- Holds and cushions the battery in a small flying toy; one goes below the cell and one above it.
- The cell is a soft pouch, 20 mm wide and 8 mm thick (8.3 at most). Its flat part is 24 mm long; beyond that is a 3 mm ledge with a circuit, which must stay free.
- Measured up from the pod's floor, the lowest parts of the circuit board above are at 11.0 mm.
- The pouch may swell by 8% as it ages, and must not be squeezed when it does.
- The cell weighs 8 g, and the toy may fall 1 m.
- No screws or clips may touch the pouch. Fitted by hand.
- 600,000 a year.

The height settles the thickness. The thickest cell, fully swollen, takes 8.3 x 1.08 = 8.96 mm of the 11.0 mm, so two pads share 2.04 mm. At 1 mm each, the worst cell just fits without pressure, and a normal new one has 1 mm free above it.

Double-sided foam tape does the holding and the cushioning in one piece: it sticks to the pouch without a hard edge and needs no glue pot on the line. In plan it is 24 x 20 mm, the flat part of the pouch, so it spreads a blow over the whole face and leaves the circuit's ledge free. The corners have a 1 mm radius.

A steel-rule die cuts this outline from the roll. The die is cheap, and nothing in the shape asks for more.

CAD program (build123d, mm):

```python
"""Cell pad."""

from build123d import *

CELL_L = 27
CELL_W = 20
CELL_TERRACE = 3
PAD_L, PAD_W, PAD_T, PAD_CORNER = CELL_L - CELL_TERRACE, CELL_W, 1, 1

with BuildPart() as pad:
    with BuildSketch():
        RectangleRounded(PAD_L, PAD_W, PAD_CORNER)
    extrude(amount=PAD_T)

result = pad.part
```
